- Carries two panel flow meters, for slurry and for water, on the outside of a machine.
- Datum: centre of the opening behind it, seen from outside.
- Opening in the machine's side: 138 wide, 178 high. Hoses are fitted and serviced through it. M4 nuts sit at x ±77, y ±97.
- Each meter: body 32 x 165, held by two M18 x 1 stubs 127 apart on its centre line, with nuts of 24 across flats behind. A knob of 22 on its lower end is turned by hand.
- The slurry meter, on the left, has a sensor of 8 diameter in its back, 30 below its middle.
- Drips of alkaline slurry and water; 40 needed a year.

Two light meters and the pull of their hoses are all this plate holds. A flat 3.04 mm sheet of 304 stainless steel is stiff enough across a 138 mm opening. It is laser-cut, tumbled to take off the edges, and left bare. Anodised 5052 aluminium would weigh 0.28 kg instead of 0.83 kg, but it does not bear the drips: the slurry has a pH of 11, and an anodised film lasts only to about pH 9, so they would eat through it and etch the aluminium.

At 170 x 210 mm it overlaps the opening by 16 mm all round, which leaves room for the four M4 screws in 4.5 mm holes. I set the meters 35 mm to each side of the middle. That leaves 38 mm between their bodies for fingers on the knobs, and the nuts behind still clear the opening's edges by at least 11 mm.

The stub holes are 18.5 mm at y ±63.5. A 9 mm hole at (-35, -30) lets the sensor through. Both meters come away with the plate, and the whole opening is then free for work on the hoses.

The part in CadQuery (millimetres):

```python
"""Meter plate."""

import cadquery as cq

CLEAR = {3: 3.4, 4: 4.5, 5: 5.5, 6: 6.6, 8: 9, 10: 11, 12: 13.5}
FASCIA_T = 3.04  # 304 stainless steel, left bare: the slurry would etch anodised aluminium
METER_PLATE_W = 170
METER_PLATE_H = 210
METERS, METER_STUBS = [(-35, 0), (35, 0)], [(0, -63.5), (0, 63.5)]
METER_SCREWS = [(x, y) for x in (-77, 77) for y in (-97, 97)]
METER_THREAD = (18, 1)
FLOAT_SENSOR_AT = (0, -30)
FLOAT_SENSOR_D = 8


def moved(points, x=0, y=0):
    return [(u + x, v + y) for u, v in points]


plate = (
    cq.Workplane("XY")
    .rect(METER_PLATE_W, METER_PLATE_H)
    .extrude(FASCIA_T)
    .edges("|Z")
    .fillet(3)
)
plate = (
    plate.cut(
        cq.Workplane("XY")
        .pushPoints([stub for at in METERS for stub in moved(METER_STUBS, *at)])
        .circle((METER_THREAD[0] + 0.5) / 2)
        .extrude(FASCIA_T)
    )
    .cut(
        cq.Workplane("XY")
        .pushPoints(moved([FLOAT_SENSOR_AT], *METERS[0]))
        .circle((FLOAT_SENSOR_D + 1) / 2)
        .extrude(FASCIA_T)
    )
    .cut(
        cq.Workplane("XY")
        .pushPoints(METER_SCREWS)
        .circle(CLEAR[4] / 2)
        .extrude(FASCIA_T)
    )
)

result = plate
```
